A robot's turret needs a skin over front, shoulder and roof. Measure from the shoulder axis and the middle plane.

Two 8 mm frames are centred 48 each side. Their front edges follow a line from 39.5 ahead, 155 below, to 28.5 ahead, 28 below; their roof edges lie 6.5 above, ending 142.5 behind. Between the two, both frames rise round the axis to a radius of 32.2. M3 threads lie 124 and 59 below in front and 118 behind on top.

Flanges of 63 mm turn about the axis. On the right a crank and rod, 28.5 to 43 out, swing through the skin from 134° (up from rearward) to 97 behind; a screw head reaches in to 24.8 at 59 to 70 behind. A 6 mm cable sweeps the middle from 38° to 162°. On the left a bracket rises 46 to 52 out, 55 to 75 behind; a rod passes 52.5 out. A 2.5 mm lead enters 56 behind, 18 left. Indoors; 1,000 a year.

One strip of 1.5 mm 5052 covers front, hood and roof. The laser cuts every opening in the flat, then the hood is rolled and the creases beside it are bent. 5052-H32 takes the inside radii of 3 and 5 mm.

The hood's outer radius is 34, so its inside clears the 63 mm flanges by 1 mm and the frames' round heads by 0.3 mm. The strip is 107 wide over the frames, but narrows to 103 round the hood, where the left rod would otherwise rub.

The crank's opening starts 27.5 mm right of the middle and runs out at the edge, so the shell can be lowered over the crank. A notch to 24 mm lets the screw head by. The cable has a 12 mm slot, wide enough for edge trim. A notch on the left clears the bracket by 2 mm inboard, and a 7 mm hole takes a bush for the lead. Six 3.4 mm holes meet the frames' threads.

The part in FreeCAD (millimetres):

```python
"""Centre shell. X runs rearward, Y to the right and Z up; the shoulder axis lies at x = -30, z = 245, and the middle plane is y = 0."""

import math
import FreeCAD as App
import Part
from FreeCAD import Vector

SHOULDER = (-30, 245)
CLEARANCE = {3: 3.4, 4: 4.5, 5: 5.5, 8: 9}
PLATE = 8
FRAME_IN = 44
FRAME_MID = FRAME_IN + PLATE / 2
SKIRT, ROOF, HOOD_R, NOSE, CREASE, BACK = 90, 253, 34, -71, (-60, 217), 112.5
SHELL, SHELL_HALF, HOOD_HALF, FRONT_SCREWS, ROOF_SCREW = 1.5, 53.5, 51.5, (121, 186), 88
ANCHOR_FOOT = (25, 45, 226)


def polar(r, angle, at=(0, 0)):
    return at[0] + r * math.cos(math.radians(angle)), at[1] + r * math.sin(math.radians(angle))


def upright(point, y=0):
    """The point (x, z) in space."""
    return Vector(point[0], y, point[1])


def runs(circles, grow=0):
    """The straight runs (start, end, heading) of a cord laid round the circles, moved to its right by grow."""
    out = []
    for a, b in zip(circles, circles[1:]):
        heading = math.degrees(math.atan2(b[1] - a[1], b[0] - a[0]) - math.asin((b[2] - a[2]) / math.dist(a[:2], b[:2])))
        out.append((polar(a[2] + grow, heading - 90, a), polar(b[2] + grow, heading - 90, b), heading))
    return out


def cord(circles, grow=0):
    straight, edges = runs(circles, grow), []
    for k, (start, end, heading) in enumerate(straight):
        edges.append(Part.makeLine(upright(start), upright(end)))
        if k < len(straight) - 1:
            following, _, next_heading = straight[k + 1]
            turn = (next_heading - heading + 180) % 360 - 180
            x, z, r = circles[k + 1]
            middle = polar(r + grow, heading + turn / 2 - 90, (x, z))
            edges.append(Part.Arc(upright(end), upright(middle), upright(following)).toShape())
    return edges


def bent_strip(circles, thickness):
    """The section of a bent sheet: the cord is one of its faces, and the metal lies to the right of it."""
    one, other = runs(circles), runs(circles, thickness)
    ends = [
        Part.makeLine(upright(one[0][0]), upright(other[0][0])),
        Part.makeLine(upright(one[-1][1]), upright(other[-1][1])),
    ]
    edges = cord(circles) + cord(circles, thickness) + ends
    return Part.Face(Part.Wire(Part.sortEdges(edges)[0]))


def prism(points, y0, y1):
    """The polygon of points (x, z), from y0 to y1."""
    corners = [upright(p, y0) for p in points]
    return Part.Face(Part.makePolygon(corners + corners[:1])).extrude(Vector(0, y1 - y0, 0))


def notch(x0, x1, mouth, end):
    """A notch through the roof from y = mouth to y = end, where its corners are rounded."""
    box = Part.makeBox(x1 - x0, abs(end - mouth), 3 * SHELL, Vector(x0, min(mouth, end), ROOF - 2 * SHELL))
    edges = [e for e in box.Edges if e.BoundBox.ZLength > SHELL and abs(e.CenterOfMass.y - end) < 0.01]
    return box.makeFillet(2, edges)


def hole(d, point, way):
    """A hole through the sheet at a point of its outer face, which looks along way."""
    return Part.makeCylinder(d / 2, 3 * SHELL, point - way * (2 * SHELL), way)


FRONT_SLOPE = math.degrees(math.atan2(CREASE[0] - NOSE, CREASE[1] - SKIRT))
FRONT_WAY = Vector(-math.cos(math.radians(FRONT_SLOPE)), 0, math.sin(math.radians(FRONT_SLOPE)))
UP = Vector(0, 0, 1)


def front_x(z):
    return NOSE + (z - SKIRT) * math.tan(math.radians(FRONT_SLOPE))


def shell_cord():
    """The centre shell's outer face, from the skirt over the hood to the back."""
    blend = (SHOULDER[0] + math.sqrt((HOOD_R + 5) ** 2 - (ROOF + 5 - SHOULDER[1]) ** 2) + 1.5, ROOF + 5, 5)
    return [(NOSE, SKIRT, 0), (*polar(3, 180 - FRONT_SLOPE, CREASE), 3), (*SHOULDER, -HOOD_R), blend, (BACK - 0.3, ROOF, 0)]


CRANK_SLOT = (27.5, SHELL_HALF + 1, 138, 72)  # across, then from an angle on the hood to an x on the roof
SCREW_NOTCH = (24, 27, 42)  # in that slot, for the crank pin's screw: y, then from x to x
CABLE_SLOT = (6, 38, 162)  # half width, and its angles on the hood
ANCHOR_NOTCH = (-SHELL_HALF, -FRAME_IN, ANCHOR_FOOT[0] - 4, ANCHOR_FOOT[1] + 2 - 20)
ANCHOR_NOTCH = (-SHELL_HALF, -FRAME_IN, ANCHOR_FOOT[0] - 4, ANCHOR_FOOT[1] + 2)
HOOD_FOOT = 208  # from this z up, both edges stand back, as the left one must for the rod beside it
SENSOR_LEAD, LEAD_HOLE = (26, -18), 7  # the 2.5 mm lead goes down through the roof here


def hood_sector(start, end, y0, y1, beyond=()):
    points = [SHOULDER, *beyond, *[polar(2 * HOOD_R, start + (end - start) * k / 4, SHOULDER) for k in range(5)]]
    return prism(points, y0, y1)


def front_screw(z, side):
    return Vector(front_x(z), side * FRAME_MID, z) + Vector(SHELL / math.cos(math.radians(FRONT_SLOPE)), 0, 0) + FRONT_WAY * SHELL


section = bent_strip(shell_cord(), SHELL)
section.translate(Vector(0, -SHELL_HALF, 0))
shell = section.extrude(Vector(0, 2 * SHELL_HALF, 0))

y0, y1, angle, x = CRANK_SLOT
cuts = [hood_sector(45, angle, y0, y1, [(x, SHOULDER[1]), (x, ROOF + 10)])]
y, x0, x1 = SCREW_NOTCH
cuts.append(notch(x0, x1, y1, y))
half, start, end = CABLE_SLOT
cuts.append(hood_sector(start, end, -half, half))
y0, y1, x0, x1 = ANCHOR_NOTCH
cuts.append(notch(x0, x1, y0, y1))
foot = (front_x(HOOD_FOOT), HOOD_FOOT)
hood = [polar(-20, -FRONT_SLOPE, foot), polar(20, -FRONT_SLOPE, foot), (x0 + 2, SHOULDER[1]), (x0 + 2, 300), (-90, 300)]
for side in (-1, 1):
    cuts.append(prism(hood, side * HOOD_HALF, side * (HOOD_HALF + 5)))
cuts.append(hole(LEAD_HOLE, Vector(*SENSOR_LEAD, ROOF), UP))
cuts += [hole(CLEARANCE[3], Vector(ROOF_SCREW, side * FRAME_MID, ROOF), UP) for side in (-1, 1)]
cuts += [hole(CLEARANCE[3], front_screw(z, side), FRONT_WAY) for z in FRONT_SCREWS for side in (-1, 1)]

for tool in cuts:
    shell = shell.cut(tool)

result = shell.removeSplitter()
Part.show(result)
```
